- Holds the upper of two nuts that guide a robot's vertical shaft, over an open cast forearm.
- Datum: the shaft's axis and the frame's milled face; x toward the nose.
- Nut ring from above: 58 mm pilot, 10 long, 75 mm flange, six screws M4 on a 66 mm circle.
- Frame: M4 threads at radius 48, at ±40° and ±100°, and on lugs at x -212, -152 and -92, y ±47; 4 mm dowels at radius 48, ±70°. The milled bed is 107 mm wide.
- Lugs for a cover rise between x -67 and -49, from 45.5 mm off the centreline outward.
- A cable bracket's foot stands on top: M4 at x -72, y ±22.
- Loads: 790 N along the shaft; about 1.3 kN sideways, from 200 N at the tool. Sideways stiffness matters most.
- 600 a year.

1.3 kN sideways is no strength problem, but any give here is magnified at the tool. A short ring over the nut would leave the forearm an open tub that can spread and twist. I run the plate back 222 mm and screw it to the lugs of both side walls, which closes the tub to a box.

It is 10 mm plate in 6061-T6. That matches the nut's pilot and gives the M4 threads two and a half diameters.

Round the nut the outline is a 53 mm radius and the tail is 106 mm wide. Between them a waist of 80 mm passes the cover's lugs with 5.5 mm to spare.

Two dowels set the position. One hole is round; the other is a short slot along the line between them, so that a small error in spacing doesn't jam. Seat and dowel holes are milled in one set-up, because their relation aligns this nut with the lower one. Ten M4 screws hold it down.

CAD program (build123d, mm):

```python
"""Nut bridge."""

from functools import cache
from math import cos, radians, sin, tan
from typing import NamedTuple
from build123d import *

UP = (0, 0, 1)
DOWN = (0, 0, -1)
CUT = Mode.SUBTRACT
PITCH, FINE_PITCH = {3: 0.5, 4: 0.7, 5: 0.8, 6: 1, 8: 1.25}, 1
CLEAR = {3: 3.4, 4: 4.5, 5: 5.5, 6: 6.6, 8: 9}
FIT = 0.03
LEAD_IN = 0.5


class Holes(NamedTuple):
    """A pattern of like holes: plain (through), flat (counterbore), sunk, tapped (blind), nut (tapped through), reamed (blind) or dowel (reamed through)."""

    at: list
    way: tuple
    d: float
    depth: float
    kind: str = "plain"
    fine: bool = False

    def pitch(self):
        return FINE_PITCH if self.fine else PITCH.get(self.d, 0)

    def places(self, lift=0):
        out = -Vector(self.way)
        return [Plane(Vector(p) + out * lift, z_dir=out).location for p in self.at]

    def threads(self):
        return [thread(self.d, p, Vector(p) + Vector(self.way) * self.depth, pitch=self.pitch()) for p in self.at]


def holes(spots, z, way, d, depth, kind="plain", fine=False):
    return Holes([(x, y, z) for x, y in spots], way, d, depth, kind, fine)


def thread(d, start, end, male=False, pitch=None):
    return {"male": male, "d": d, "pitch": pitch or PITCH[d], "from": list(start), "to": list(end)}


def polar(r, angle, x=0):
    return x + r * cos(radians(angle)), r * sin(radians(angle))


def circle_of(d, count, first=0, x=0):
    return [polar(d / 2, first + 360 * k / count, x) for k in range(count)]


def both_sides(*spots):
    return [(x, side * y) for x, y in spots for side in (1, -1)]


FOREARM = 450
SUNK_HEAD = 9.1
NUT_RING_D = 58
NUT_RING_SPOTS = circle_of(66, 6, 30)
BRIDGE_T = 10
BRIDGE_R = 53
BRIDGE_TAIL = -222
BRIDGE_WAIST = (-76, 40)  # it passes the cover's lugs: rear end, half width
BRIDGE_LUGS = both_sides(*[(x, 47) for x in (-212, -152, -92)])
BRIDGE_SPOTS, BRIDGE_DOWEL_SPOTS = both_sides(polar(48, 40), polar(48, 100)) + BRIDGE_LUGS, both_sides(polar(48, 70))
BRIDGE_DOWEL, DOWEL_SLOT = 4, 1.5  # the second dowel lies in a short slot
HARNESS_FRONT_SPOTS = both_sides((378, 22))
BRIDGE_HOLES = [
    holes(BRIDGE_SPOTS, BRIDGE_T, DOWN, CLEAR[4], BRIDGE_T), holes(BRIDGE_DOWEL_SPOTS[:1], BRIDGE_T, DOWN, BRIDGE_DOWEL, BRIDGE_T, "dowel"),
    holes(NUT_RING_SPOTS + [(x - FOREARM, y) for x, y in HARNESS_FRONT_SPOTS], BRIDGE_T, DOWN, 4, BRIDGE_T, "nut")]


def outline(points, rounds=None):
    """A sketch through points; rounds gives the radius at some of them, by their number."""
    with BuildSketch() as sketch:
        with BuildLine():
            Polyline(*points, close=True)
        make_face()
        for k, radius in (rounds or {}).items():
            fillet(sketch.vertices().sort_by_distance((*points[k], 0))[0], radius)
    face = sketch.face()
    return Sketch([face if face.normal_at().Z > 0 else -face])


def turned(section, at=(0, 0), mode=Mode.ADD):
    revolve(Pos(*at) * (Plane.XZ * outline(section)), Axis((*at, 0), UP), mode=mode)


def seat(d, mouth, floor, x=0, y=0):
    """A round register with a lead-in."""
    way = 1 if floor > mouth else -1
    turned([(0, mouth), (d / 2 + LEAD_IN, mouth), (d / 2, mouth + way * LEAD_IN), (d / 2, floor), (0, floor)], (x, y), CUT)


def drilled_depth(pattern):
    return pattern.depth + {"tapped": 3 * pattern.pitch(), "reamed": 1}[pattern.kind]


def core_d(pattern):
    return pattern.d - {"tapped": pattern.pitch(), "nut": pattern.pitch(), "reamed": 0.2, "dowel": 0.2}.get(pattern.kind, 0)


def hole_shape(pattern):
    r, depth = pattern.d / 2, pattern.depth
    section = [(0, 0), (r, 0), (r, -depth), (0, -depth)]
    if pattern.kind in ("tapped", "reamed"):
        core, bottom = core_d(pattern) / 2, drilled_depth(pattern)
        section[3:] = [(core, -depth), (core, -bottom), (0, -bottom - core / tan(radians(59)))]
    if pattern.kind == "sunk":
        section[1:2] = [(SUNK_HEAD / 2, 0), (r, r - SUNK_HEAD / 2)]
    with BuildPart() as hole:
        turned(section)
    return hole.part


def drill(*patterns):
    for pattern in patterns:
        shape = hole_shape(pattern)
        with Locations(*pattern.places()):
            add(shape, mode=CUT)


def bridge_outline():
    rear, half = BRIDGE_WAIST
    side = [(0, half), (rear, half), (rear, BRIDGE_R), (BRIDGE_TAIL, BRIDGE_R)]
    with BuildSketch() as plan:
        Circle(BRIDGE_R)
        add(outline(side + [(x, -y) for x, y in side[::-1]], {1: 8.5, 2: 4, 3: 4, 4: 4, 5: 4, 6: 8.5}))
        fillet([v for v in plan.vertices() if -BRIDGE_R < v.X < 0], 12)
    return plan.sketch


def dowel_slot():
    with BuildSketch() as slot:
        with Locations(BRIDGE_DOWEL_SPOTS[1]):
            SlotCenterToCenter(DOWEL_SLOT, BRIDGE_DOWEL + FIT, rotation=90)
    return slot.sketch


@cache
def make_nut_bridge():
    with BuildPart() as bridge:
        extrude(bridge_outline(), BRIDGE_T)
        seat(NUT_RING_D, BRIDGE_T, 0)
        extrude(dowel_slot(), BRIDGE_T, mode=CUT)
        drill(*BRIDGE_HOLES)
    return bridge.part


result = make_nut_bridge()
```
